Where a single M8 bolt clamps a channel to a hollow mast, the mast's walls must not cave in. The mast is a square steel tube, 30 mm outside with 2 mm walls. Datum is its front face: the channel bears there, and the nut, 13 mm across flats, bears on the back at 30 mm without a washer.

Your part goes inside the tube, round the bolt, and must stay there when the bolt is out; the holes in the walls will be cut to suit it. The bolt pulls with up to 12 kN, and the joint must not loosen as the robot jolts along. The bolt has to go in freely after the mast has been coated. It is wet there, with pesticide about. Two are used on each robot, 80 a year.

A plain sleeve carries the bolt's pull from the channel straight to the nut, past the tube's thin walls. It is exactly as long as the tube is deep, 30 mm, so both ends finish flush and the channel still lies flat.

The bore is 9 mm, which leaves an M8 bolt room even with some coating at the mouth. The outside is 14 mm: the nut's 13 mm bearing face then rests on the sleeve and not on the wall. The ring has 90 mm² of section, so 12 kN presses it with 133 MPa, where S235 yields at 235. With 12 mm outside it would be 243.

It is faced and drilled from bar on the lathe, since the length is the one size that matters. Mild steel matches the tube for welding.

The model, in build123d:

```python
"""Post sleeve."""

from build123d import *

RIGHT = (1, 0, 0)
AWAY = (0, 1, 0)
UP = (0, 0, 1)
CLEAR = {3: 3.4, 4: 4.5, 5: 5.5, 6: 6.6, 8: 9, 10: 11}
POST = 30
SLEEVE_D = 14


def facing(at, out):
    """A place whose z axis points along out."""
    return Plane(at, x_dir=AWAY if abs(out[0]) > 0.9 else RIGHT, z_dir=out).location


def outline(corners, plane=Plane.XY):
    """A sketch through corners (u, v) or (u, v, fillet radius)."""
    with BuildSketch(plane) as sketch:
        Polygon(*[c[:2] for c in corners], align=None)
        for u, v, radius in (c for c in corners if len(c) > 2 and c[2]):
            fillet(sketch.vertices().sort_by_distance((u, v, 0))[0], radius)
    return sketch.sketch


def oblong(u0, u1, v0, v1, radius=0):
    return [(u0, v0, radius), (u1, v0, radius), (u1, v1, radius), (u0, v1, radius)]


def turned(profile, at=(0, 0, 0), along=UP, mode=Mode.ADD):
    """Revolves a profile of (radius, height) corners."""
    place = Plane(facing(at, along))
    revolve(outline(profile, Plane(at, x_dir=place.x_dir, z_dir=-place.y_dir)), Axis(at, along), mode=mode)


bore = CLEAR[8]
outside = SLEEVE_D
length = POST

with BuildPart() as ring:
    turned(oblong(bore / 2, outside / 2, 0, length))

result = ring.part
```
